Design the upper body cover of a small underwater inspection vehicle. It floods, so it carries no water pressure.

- Datum: axis of the 94 mm pressure tube; y aft, z up, x to the right as seen from the front. The tube runs from y −92 to 134.
- Meets the lower cover at z = 0, on a rim from y −194 to 177: half width up to 125 at the front, 74 at y 60.
- Fixings from below, at z 14: (±61, −112), (±61, −8), (±61, 84), (±37, −152).
- A removable power unit sits on top at z 55, on M4 points at (±17, −60), (±17, 104), (0, −101). Someone may lift the vehicle by it: 57 N.
- Open upright bays, at least 90 mm across, at (±126, −58) for thrusters.
- Openings on the rim: camera ring 42 mm, lasers 18 mm at x ±62, lamp ovals 52 x 38 at (±99, −158), side brackets, tail plugs.
- A 20 mm socket knob leaves at y 126.5, 40° right of vertical.
- Two foam floats are glued inside, one on each side.
- Sliding mould cores are to be avoided. 1,000 a year.

The cover only guides water, holds its foam floats and carries the power unit, so a 2 mm skin is enough. PC-ABS takes knocks on quay walls, and 1,000 a year pays for a mould.

Everything is arranged to let that mould open straight up. The flanks have 2° of draft, and the openings for camera, lamps, lasers, brackets and tail plugs all break through the rim, so the core forms them without slides. The socket's hole is cut vertically, 27 mm wide, although the socket itself leans.

The hood rises to 53 mm. That leaves 3 to 4 mm over the tube inside and stays below the power unit at 55. Eight 6.4 mm bosses come down to z 14 with 2.4 mm pilot holes for self-tapping screws from below, so no heads show on top. Five posts rise to z 55 and take M4 heat-set inserts, because a power unit that comes on and off would wear out threads cut in plastic. Ribs at y −160 cradle the lasers.

The part in FreeCAD (millimetres):

```python
"""Upper shell."""

import math
import FreeCAD as App
import Part
from FreeCAD import Vector

PILOT = 2.3
INSERT_D, INSERT_LENGTH = 5, 6  # M4 heat-set insert
NOSE_Y, TAIL_Y, SHELL_WALL, SHELL_DRAFT, FULLNESS = -194, 177, 2, 2, 2.8
NOSE_ROUND, TAIL_ROUND = (85, 22), (30, 14)  # lengths over which width and height close
SHELL_ROWS = [  # y, half width, height of the fenders, of the hood, half width of the hood, depth of the crease
    (NOSE_Y, 123, 27, 27, 86, 0),
    (-170, 123, 30, 31, 88, 2),
    (-140, 124, 36, 39, 70, 5),
    (-95, 125, 43, 52, 57, 6),
    (-25, 119, 47, 53, 47, 6),
    (5, 104, 48, 53, 45, 5),
    (32, 80, 49, 53, 44, 4),
    (60, 74, 49, 53, 44, 3),
    (134, 73, 47, 52, 44, 2),
    (TAIL_Y, 68, 38, 42, 42, 0),
]
SCOOP_AT, SCOOP_R, SCOOP_FLARE = (126, -58), 47, (6, 3)  # bay of a flank duct; flare at 60 above and below the seam
SCOOP_BEVEL = (27, 35)  # round the bay's rim: the height at which it begins, and its angle from upright
FENDER_SEAM_Y, SEAM_W, SEAM_DEPTH = 14, 1.2, 0.5
SHELL_SCREWS = [(61, -112), (61, -8), (61, 84)]  # through the frames
NOSE_SCREW, PILOT_TOPS = (37, -152), (30, 38, 30, 30)
BOSS_D = 6.4
EAR_GAPS = [(68, -70, -46, -21, 15.5), (62, 27, 61, -11, 16), (55, 110, 138, -35, 0), (56, 108, 166, 0, 15.5)]  # from x, y to y, z to z
TAIL_GAP, PORT_GAP = (76, 28), (62, 43)  # width and height of the ovals for the plugs and round the camera
HULL_D = 94
PORT_Y = -181
TOOL_SOCKET_ANGLE, TOOL_SOCKET_Y = 40, 126.5
FRAME_TOP = 14
EYE_AT, EYE_TOE, EYE, EYE_DEPTH = (99, -158), 40, (52, 38), 18  # the shroud's face follows the corner of the shells
LAMP_TOE = 12
LASER_X = 62
LASER_Y = -186
LASER_HEAD = 18
LASER_D = 12
LASER_RIB_Y = -160
RAIL_TOP = 58
RAIL_T = 3
RAIL_STUDS = [(x, y) for x in (-17, 17) for y in (-60, 104)]
THUMB_SCREW_Y, POST_D = -101, 9.4
UP, DOWN = Vector(0, 0, 1), Vector(0, 0, -1)
SIDES = (1, -1)


def sin(degrees):
    return math.sin(math.radians(degrees))


def cos(degrees):
    return math.cos(math.radians(degrees))


def tan(degrees):
    return math.tan(math.radians(degrees))


def both(points):
    """Places on the right side, then the same on the left."""
    return [(s * x, y) for s in SIDES for x, y in points]


def outline(points):
    """A flat face with its corners at points; repeated points count once."""
    corners = [a for a, b in zip(points, points[1:] + points[:1]) if (b - a).Length > 1e-6]
    return Part.Face(Part.makePolygon(corners + corners[:1]))


def oval(centre, wide, high):
    """An elliptical face; wide and high are its half axes, the longer one first."""
    return Part.Face(Part.Wire([Part.Ellipse(centre + wide, centre + high, centre).toShape()]))


def rod(d, z0, z1, at=(0, 0), draft=0):
    """A round bar from z0, where it has the diameter d, to z1; draft in degrees makes it grow on the way."""
    base, way, length = Vector(*at, z0), UP if z1 > z0 else DOWN, abs(z1 - z0)
    if draft:
        return Part.makeCone(d / 2, d / 2 + length * sin(draft), length, base, way)
    return Part.makeCylinder(d / 2, length, base, way)


def lengthwise_rod(d, y0, y1, x):
    """A round bar along the vehicle, at the height of the seam."""
    bar = Part.makeCylinder(d / 2, y1 - y0)
    bar.Placement = App.Placement(Vector(x, y0, 0), App.Rotation(Vector(1, 0, 0), -90))
    return bar


def block(x0, x1, y0, y1, z0, z1):
    return Part.makeBox(abs(x1 - x0), abs(y1 - y0), abs(z1 - z0), Vector(min(x0, x1), min(y0, y1), min(z0, z1)))


def eased(rows, x):
    """The sizes at x, on curves that pass through the rows and never overshoot them."""
    k = min(max(sum(r[0] <= x for r in rows) - 1, 0), len(rows) - 2)
    rate = lambda i: [(b - a) / (rows[i + 1][0] - rows[i][0]) for a, b in zip(rows[i], rows[i + 1])]
    slope = lambda i: [2 * p * q / (p + q) if p * q > 0 else 0 for p, q in zip(rate(max(i - 1, 0)), rate(min(i, len(rows) - 2)))]
    h = rows[k + 1][0] - rows[k][0]
    t = (x - rows[k][0]) / h
    return [(1 + 2 * t) * (1 - t) ** 2 * a + t * (1 - t) ** 2 * h * p + t * t * (3 - 2 * t) * b + t * t * (t - 1) * h * q
            for a, b, p, q in zip(rows[k], rows[k + 1], slope(k), slope(k + 1))][1:]


def spaced(points, count):
    """count + 1 points at even steps along a fine polyline."""
    run = [0]
    for a, b in zip(points, points[1:]):
        run.append(run[-1] + (b - a).Length)
    spots = []
    for k in range(1, count):
        s = run[-1] * k / count
        i = sum(r <= s for r in run) - 1
        spots.append(points[i] + (points[i + 1] - points[i]) * ((s - run[i]) / (run[i + 1] - run[i])))
    return [points[0], *spots, points[-1]]


def curve(points, count):
    """A spline that follows a fine polyline."""
    knots = spaced(points, count)
    step = sum((b - a).Length for a, b in zip(points, points[1:])) / count
    first = (points[1] - points[0]).normalize() * step
    last = (points[-1] - points[-2]).normalize() * step
    # the derivatives at the knots that keep the curvature continuous
    rows = [(first, 0.0)]
    for a, b in zip(knots, knots[2:]):
        r, w = rows[-1]
        w = 1 / (4 - w)
        rows.append((((b - a) * 3 - r) * w, w))
    ways = [last]
    for r, w in reversed(rows):
        ways.append(r - ways[-1] * w)
    ways.reverse()
    inner = [knots[i] * 2 - knots[i + 1] + (ways[i] * 2 + ways[i + 1]) * (1 / 3) for i in range(1, count)]
    poles = [knots[0], knots[0] + first * (1 / 3), *inner, knots[-1] - last * (1 / 3), knots[-1]]
    spline = Part.BSplineCurve()
    spline.buildFromPolesMultsKnots(poles, [4] + [1] * (count - 1) + [4], [float(k) for k in range(count + 1)], False, 3)
    return spline.toShape()


def shoulder(half, high, lean, upto):
    """Points (across, up) on a full, rounded quarter, from its widest place inward as far as upto; lean is its draft."""
    turn = math.acos((upto / half) ** (FULLNESS / 2))
    turns = [turn * (k / 80) ** 1.5 for k in range(81)]
    rises = [math.sin(t) ** (2 / FULLNESS) for t in turns]
    return [((half - min(lean * high, 0.3 * half) * r) * max(math.cos(t), 0) ** (2 / FULLNESS), high * r) for t, r in zip(turns, rises)]


def closing(distance, length):
    return math.sqrt(1 - (1 - min(max(distance, 0) / length, 1)) ** 2)


def shell_sizes(y, wall=0.0):
    """Half width, fender, hood, hood's half width and crease at y, on the skin or wall inside it."""
    if wall:
        near = [(shell_sizes(y + wall * sin(a)), wall * cos(a)) for a in range(-90, 91, 6)]
        half, fender, hood = (min(sizes[i] - inward for sizes, inward in near) for i in (0, 1, 2))
        skin = shell_sizes(y)
        return half, fender, hood, min(skin[3], 0.75 * half), skin[4]
    half, fender, hood, crease_x, crease = eased(SHELL_ROWS, y)
    wide, high = (closing(y - NOSE_Y, a) * closing(TAIL_Y - y, b) for a, b in zip(NOSE_ROUND, TAIL_ROUND))
    return half * wide, fender * high, hood * high, crease_x * wide, crease * high


def shell_section(y, wall, past):
    """The outline across the shell at y; it begins past the seam."""
    half, fender, hood, crease_x, crease = shell_sizes(y, wall)
    steep = min(math.hypot(1, (shell_sizes(y + 0.2, wall)[0] - shell_sizes(y - 0.2, wall)[0]) / 0.4), 4)
    lean = sin(SHELL_DRAFT) * steep
    place = lambda points, s: [Vector(s * x, y, z - past) for x, z in points]
    flank = shoulder(half, fender + past, lean, crease_x)
    x0 = flank[-1][0]
    flank = [(x, z - crease * (1 - min((x - x0) / (0.55 * (half - x0)), 1)) ** 2) for x, z in flank]
    z0 = flank[-1][1]
    crown = [(x0 * k / 40, hood + past - (hood + past - z0) * abs(k / 40) ** 2.4) for k in range(40, -41, -1)]
    edges = [curve(place(flank, 1), 9), curve(place(crown, 1), 8), curve(place(flank[::-1], -1), 9)]
    return Part.Wire([*edges, Part.makeLine(Vector(-half, y, -past), Vector(half, y, -past))])


def scoop(wall, s):
    r, (start, angle) = SCOOP_R + wall, SCOOP_BEVEL
    knee = start - wall * tan(angle / 2)
    rim = r + SCOOP_FLARE[0] * knee / 60
    section = [(r + SCOOP_FLARE[1], -60), (r, 0), (rim, knee), (rim + (60 - knee) * tan(angle), 60), (0, 60), (0, -60)]
    bay = outline([Vector(x, 0, z) for x, z in section]).revolve(Vector(0, 0, 0), UP, 360)
    bay.Placement = App.Placement(Vector(s * SCOOP_AT[0], SCOOP_AT[1], 0), App.Rotation(UP, 90 - 90 * s))
    return bay


def shell_body(wall=0.0, past=0.0):
    """The solid inside the skin, or wall further in."""
    first, last = NOSE_Y + wall + 0.5, TAIL_Y - wall - 0.5
    ys = [first + (last - first) * (1 - cos(k * 0.6)) / 2 for k in range(301)]
    stations = spaced([Vector(sizes[0], y, sizes[2]) for y in ys for sizes in [shell_sizes(y, wall)]], 38)
    body = Part.makeLoft([shell_section(p.y, wall, past) for p in stations], True, False, False, 8)
    return body.cut([scoop(wall, s) for s in SIDES])


def seam_gaps():
    """The openings that both shells share: camera, lasers, lamps, the frames' ears and the tail."""
    port = oval(Vector(0, PORT_Y + 14, 0), Vector(PORT_GAP[0] / 2, 0, 0), UP * (PORT_GAP[1] / 2))
    gaps = [port.extrude(Vector(0, -100, 0))]
    for s in SIDES:
        gaps.append(lengthwise_rod(LASER_HEAD + 0.6, NOSE_Y - 80, LASER_Y + 16, s * LASER_X))
        # the window is parallel to the shroud's face, and runs along the lamp's beam
        beam = Vector(s * sin(LAMP_TOE), -cos(LAMP_TOE), 0)
        across = Vector(s * cos(EYE_TOE), sin(EYE_TOE), 0)
        centre = Vector(s * EYE_AT[0], EYE_AT[1], 0) - beam * (EYE_DEPTH + 1)
        window = oval(centre, across * (EYE[0] / 2 + 0.4), UP * (EYE[1] / 2 + 0.4))
        gaps.append(window.extrude(beam * 160))
        for x, y0, y1, z0, z1 in EAR_GAPS:
            slant = [(y0 + abs(z0) * sin(2), z0), (y1 - abs(z0) * sin(2), z0), (y1, 0), (y1 - z1 * sin(2), z1), (y0 + z1 * sin(2), z1), (y0, 0)]
            gaps.append(outline([Vector(s * x, y, z) for y, z in slant]).extrude(Vector(s * (220 - x), 0, 0)))
    tail = oval(Vector(0, TAIL_Y - 12, 0), Vector(TAIL_GAP[0] / 2, 0, 0), UP * (TAIL_GAP[1] / 2))
    return gaps + [tail.extrude(Vector(0, 100, 0))]


def laser_ribs():
    ribs = []
    for s in SIDES:
        ends = []
        for z, t in ((0.3, 1.4), (40, 2.3)):
            x, y = 9 + t, t / 2
            corners = [(-x, -y), (x, -y), (x, y), (-x, y), (-x, -y)]
            ends.append(Part.makePolygon([Vector(s * LASER_X + a, LASER_RIB_Y + b, z) for a, b in corners]))
        ribs.append(Part.makeLoft(ends, True).cut(lengthwise_rod(LASER_D + 0.1, LASER_RIB_Y - 5, LASER_RIB_Y + 5, s * LASER_X)))
    return ribs


RAIL_POSTS = RAIL_STUDS + [(0, THUMB_SCREW_Y)]
POST_TOP = RAIL_TOP - RAIL_T


def upper_pockets():
    """What is moulded into the upper shell from outside: seats of the inserts, and the hole for the tool socket."""
    socket_x = sin(TOOL_SOCKET_ANGLE) * (HULL_D / 2 + 8)
    return [rod(INSERT_D, POST_TOP - INSERT_LENGTH - 0.5, 70, p) for p in RAIL_POSTS] + [rod(27, 26, 70, (socket_x, TOOL_SOCKET_Y), 1.5)]


def upper_pilots():
    return [rod(PILOT + 0.1, FRAME_TOP - 1, top, p, -0.5) for p, top in zip(both(SHELL_SCREWS + [NOSE_SCREW]), 2 * PILOT_TOPS)]


room = shell_body(SHELL_WALL, 1)
bosses = [rod(BOSS_D, FRAME_TOP, 60, p, 0.6) for p in both(SHELL_SCREWS + [NOSE_SCREW])]
bosses += [rod(POST_D, POST_TOP - INSERT_LENGTH - 2, POST_TOP, p, 1) for p in RAIL_POSTS]
seam_floor = shell_body(SEAM_DEPTH, 1)
seams = [block(s * 48, s * 130, FENDER_SEAM_Y, FENDER_SEAM_Y + SEAM_W, 4, 60).cut(seam_floor) for s in SIDES]

part = shell_body().cut(room.cut(bosses + laser_ribs()))
part = part.fuse([rod(POST_D - 0.6, POST_TOP, POST_TOP - INSERT_LENGTH - 1, p, 1.5) for p in RAIL_POSTS])
part = part.cut(seams + seam_gaps() + upper_pockets())
part = part.cut(upper_pilots())

result = part
Part.show(result)
```
